This small shaft carries the glass code disc of a 17-bit encoder, at up to 3,000 r/min. Datum: the housing's deck, z rearward.

- Two 688 bearings (8 × 16 × 5) at z = -15 to -10 and -5 to 0, preloaded apart with 20 N. In front of the first come a 0.3 shim and an 8 × 0.8 circlip.
- Drive: a coupling with a slot 3 wide and 4 deep, one wall of which is a leaf that springs back 0.12 and takes up the play; mouth at z = -17.1, floor at -21.1. Leave 0.3 at its floor.
- Disc: bore 8, 1 thick, 40 across. Its front face must run 0.5 behind a sensor whose top is at z = 1.9. It is glued after its track has been centred under a camera.
- The sensor's board lies on the deck; its edge is 9 mm from the axis.

Temperature reaches 100 C. We need 6,000 a year.

What counts is that the disc runs true to the bearings. The 8.006 journal and the disc's spigot are therefore ground in one set-up, on a piece turned from stainless 303 bar, which will not rust beside the optics.

A 10 mm shoulder at the deck bears on the rear bearing's inner ring only. Behind it a 16 mm hub gives the glass a broad glue face at z = 2.4, which sets the 0.5 gap, and passes the sensor board's edge with 1 to spare. The spigot is 7.975, so the disc can shift slightly while its track is centred.

The journal at the 10 mm shoulder and the spigot at the hub each end in a run-out groove 0.5 wide and 0.2 deep, since no wheel can cut a sharp inner corner: even a radius of 0.1 left at the spigot's root would hold the disc's bore about 0.05 off the hub, and tilt the disc as it is shifted. The grooves leave 4.5 of the journal under the rear bearing, and 0.5 of the spigot in the disc.

At the front, a groove of 7.6 takes the circlip that holds shim and bearing against the preload. The end is milled to a tongue 3 wide and 4 long, with lead-ins so that it finds the slot unseen. The whole shaft is 25.2 long.

CAD program (build123d, mm):

```python
"""Encoder shaft. Z runs rearward from the motor's flange face; the housing's deck lies at z = 201."""

from build123d import *

LEAD_IN = 0.5
REAR_BEARING, REAR_BEARING_Z = (30, 62, 16), 158  # the motor's rear bearing; the coupling's place is counted from its back
ENCODER_BEARING, ENCODER_BEARING_Z, ENCODER_SPAN = (8, 16, 5), 186, 10  # two 688, pressed apart by a wave washer
JOURNAL_FIT = 0.012  # m5
ENCODER_UNDERCUT_W, ENCODER_UNDERCUT_DEEP = 0.5, 0.2  # wheel run-outs of the journal and the disc's spigot
STUB_D = 12
STUB_Z = REAR_BEARING_Z + REAR_BEARING[2]
ENCODER_CLIP = dict(groove=7.6, t=0.8, lug=3.2, b=1.5, hole=1.2, wide=2.4, gap=1.8)  # DIN 471 8 x 0.8
CLIP_PLAY = 0.1
SHIM_T = 0.3
ENCODER_CLIP_Z = ENCODER_BEARING_Z - SHIM_T
TONGUE_W = 3
TONGUE_H = 4
COUPLING_WEB = 1.6
COUPLING_FLOAT = 0.3
COUPLING_L, COUPLING_Z = 2 * TONGUE_H + COUPLING_WEB, STUB_Z + COUPLING_FLOAT
ENCODER_SHAFT_Z = COUPLING_Z + COUPLING_L + COUPLING_FLOAT
DECK_Z = ENCODER_BEARING_Z + ENCODER_SPAN + ENCODER_BEARING[2]
DISC_BORE = 8
DISC_T = 1
DISC_Z = DECK_Z + 2.4
DISC_HUB_D = 16
DISC_PLAY = 0.025  # on its ground spigot: the room in which its track is centred before the glue is cured


def figure(points, plane=Plane.XY):
    """A closed outline through (u, v) or (u, v, corner radius)."""
    with BuildSketch(plane) as sketch:
        with BuildLine():
            Polyline(*[p[:2] for p in points], close=True)
        make_face()
        for p in points:
            if len(p) == 3:
                fillet(sketch.vertices().sort_by_distance((p[0], p[1], 0))[0], p[2])
    return sketch.sketch


def section(points):
    """Half section (radius, z) of a round piece."""
    return figure(points, Plane.XZ)


def tube(bore, outside, z0, z1, inner=0, outer=0):
    """Half section of a ring, with chamfers on its inner and outer edges."""
    a, b = bore / 2, outside / 2
    points = [(a, z0 + inner), (a + inner, z0), (b - outer, z0), (b, z0 + outer), (b, z1 - outer), (b - outer, z1), (a + inner, z1), (a, z1 - inner)]
    return section(list(dict.fromkeys(points)))


def tongue_cuts():
    """What is milled from a shaft's end, above z = 0, to leave a tongue along Y with a lead-in on each flank."""
    flank = [(TONGUE_W / 2, 0), (STUB_D, 0), (STUB_D, TONGUE_H), (TONGUE_W / 2 - LEAD_IN, TONGUE_H), (TONGUE_W / 2, TONGUE_H - LEAD_IN)]
    with BuildPart() as cuts:
        extrude(section(flank), STUB_D, both=True)
        mirror(about=Plane.YZ)
    return cuts.part


ENCODER_JOURNAL, DISC_SEAT = (ENCODER_BEARING[0] + JOURNAL_FIT / 2) / 2, (DISC_BORE - DISC_PLAY) / 2
ENCODER_TIP, ENCODER_TAIL = ENCODER_SHAFT_Z - TONGUE_H, DISC_Z + 2 * DISC_T
JOURNAL_UNDERCUT = [(ENCODER_JOURNAL, DECK_Z - ENCODER_UNDERCUT_W), (ENCODER_JOURNAL - ENCODER_UNDERCUT_DEEP, DECK_Z - ENCODER_UNDERCUT_W), (ENCODER_JOURNAL - ENCODER_UNDERCUT_DEEP, DECK_Z)]
DISC_UNDERCUT = [(DISC_SEAT - ENCODER_UNDERCUT_DEEP, DISC_Z), (DISC_SEAT - ENCODER_UNDERCUT_DEEP, DISC_Z + ENCODER_UNDERCUT_W), (DISC_SEAT, DISC_Z + ENCODER_UNDERCUT_W)]
ENCODER_SHAFT = [(ENCODER_JOURNAL - 0.3, ENCODER_TIP), (ENCODER_JOURNAL, ENCODER_TIP + 0.3), *JOURNAL_UNDERCUT, (5, DECK_Z), (5, DECK_Z + 1), (DISC_HUB_D / 2, DECK_Z + 1),
                 (DISC_HUB_D / 2, DISC_Z), *DISC_UNDERCUT, (DISC_SEAT, ENCODER_TAIL - 0.3), (DISC_SEAT - 0.3, ENCODER_TAIL)]
ENCODER_GROOVE = (ENCODER_CLIP["groove"], ENCODER_CLIP_Z - ENCODER_CLIP["t"] - CLIP_PLAY, ENCODER_CLIP_Z)

flanks = Pos(Z=ENCODER_SHAFT_Z) * Rot(Z=90) * Rot(Y=180) * tongue_cuts()
with BuildPart() as shaft:
    revolve(section([(0, ENCODER_TIP), *ENCODER_SHAFT, (0, ENCODER_TAIL)]), Axis.Z)
    revolve(tube(ENCODER_GROOVE[0], DISC_HUB_D, *ENCODER_GROOVE[1:]), Axis.Z, mode=Mode.SUBTRACT)
    add(flanks, mode=Mode.SUBTRACT)

result = shaft.part
```
